This conductor takes the current out of a foil-wound 400 V transformer coil and up to a flexible braid.

Datum: the limb's axis at the coil's mid-height; "out" is toward the front.

- Current: 909 A at 3.5 A/mm² at most up to the braid; 42 kA peak in a short circuit.
- Foil: the last turn is 400 mm high, its face 156 mm out. Current arrives over its full height.
- The high-voltage winding starts 172 mm out, with 6 mm kept for insulation, and ends 206 mm out.
- The coil's top is 210 mm up. A steel clamp starts 244 mm up and reaches 178.5 mm out.
- Sideways: centred 19 mm right of the axis. Another lead ends 4 mm left of the axis; a block starts 38 mm right.
- A comb with a 30.5 mm notch steadies it from 384 to 404 mm up.
- Braid: its face is 217 mm out, behind the lead, on two M10 bolts 438 and 468 mm up.
- Hot oil; 900 a year.

A 30 × 10 mm copper bar carries 909 / 300 = 3.0 A/mm². Its 10 mm just fits between the foil and the insulation, and its 30 mm suits the comb's notch and leaves 4 mm to the block.

The bar runs down the whole 400 mm of foil. If it were shorter, current from the uncovered part would have to crowd toward its end.

Above the coil it must get out past the high-voltage winding and the clamp. The only way is the 34 mm between coil and clamp, so the crank lies in the middle of it, with 12 mm below and 12 above. It then rises with its back face 217 mm out, where the braid lies flat on it. Two 11 mm holes take the bolts, and the bar ends 15 mm beyond the upper one.

Two bends in one plane make the whole shape, so bar stock is cut, drilled and bent. An inside radius of 12 mm, more than the thickness, is gentle for soft copper.

The model, in CadQuery:

```python
"""Finish lead.

The origin is at the coil's mid-height, 19 mm right of the limb's axis, in the middle of the bar's width; x runs to the right, -y out and z up.
"""

import cadquery as cq

BASE_H = 60
BASE_W = 40
FLOOR_T = 8
FLOOR_Z = BASE_H + FLOOR_T
WINDOW = 460
PACKETS = ((150, 170), (130, 210), (100, 234))  # strip width, and the stack out to that packet
LIMB_W = PACKETS[0][0]
PAD_T = 4
FOOT_TOP = FLOOR_Z + BASE_W
YOKE_Z = (FOOT_TOP + PAD_T + LIMB_W / 2, FOOT_TOP + PAD_T + 1.5 * LIMB_W + WINDOW)
CORE_Z = sum(YOKE_Z) / 2
EYE_D = 240
COIL_H = 420
LV_H = 400
LV_BUILD = (2, 26)
LEAD_W = 30
LEAD_T = 10
BAR_R = 12
FINISH_Y = -217
LEAD_BOLT_Z = (930, 960)

FINISH_ROOT = -EYE_D / 2 - LV_BUILD[1] - LEAD_T


def coil_lead(root, y, top):
    """A bar that runs down the whole foil, and steps out over the coil and up in front of the clamp."""
    step = COIL_H / 2 + BAR_R + LEAD_T
    outer = BAR_R + LEAD_T
    return (
        cq.Workplane("YZ")
        .moveTo(root, -LV_H / 2)
        .lineTo(root, step - outer)
        .tangentArcPoint((-outer, outer))
        .lineTo(y + BAR_R, step)
        .tangentArcPoint((-BAR_R, BAR_R))
        .lineTo(y, top - CORE_Z)
        .lineTo(y - LEAD_T, top - CORE_Z)
        .lineTo(y - LEAD_T, step + BAR_R)
        .tangentArcPoint((outer, -outer))
        .lineTo(root - outer, step - LEAD_T)
        .tangentArcPoint((BAR_R, -BAR_R))
        .lineTo(root - LEAD_T, -LV_H / 2)
        .close()
        .extrude(LEAD_W / 2, both=True)
    )


bolt_holes = (
    cq.Workplane("XZ", origin=(0, FINISH_Y, 0))
    .pushPoints([(0, z - CORE_Z) for z in LEAD_BOLT_Z])
    .circle(11 / 2)
    .extrude(LEAD_T)
)  # bar end 30

result = coil_lead(FINISH_ROOT, FINISH_Y, LEAD_BOLT_Z[1] + 15).cut(bolt_holes)
```
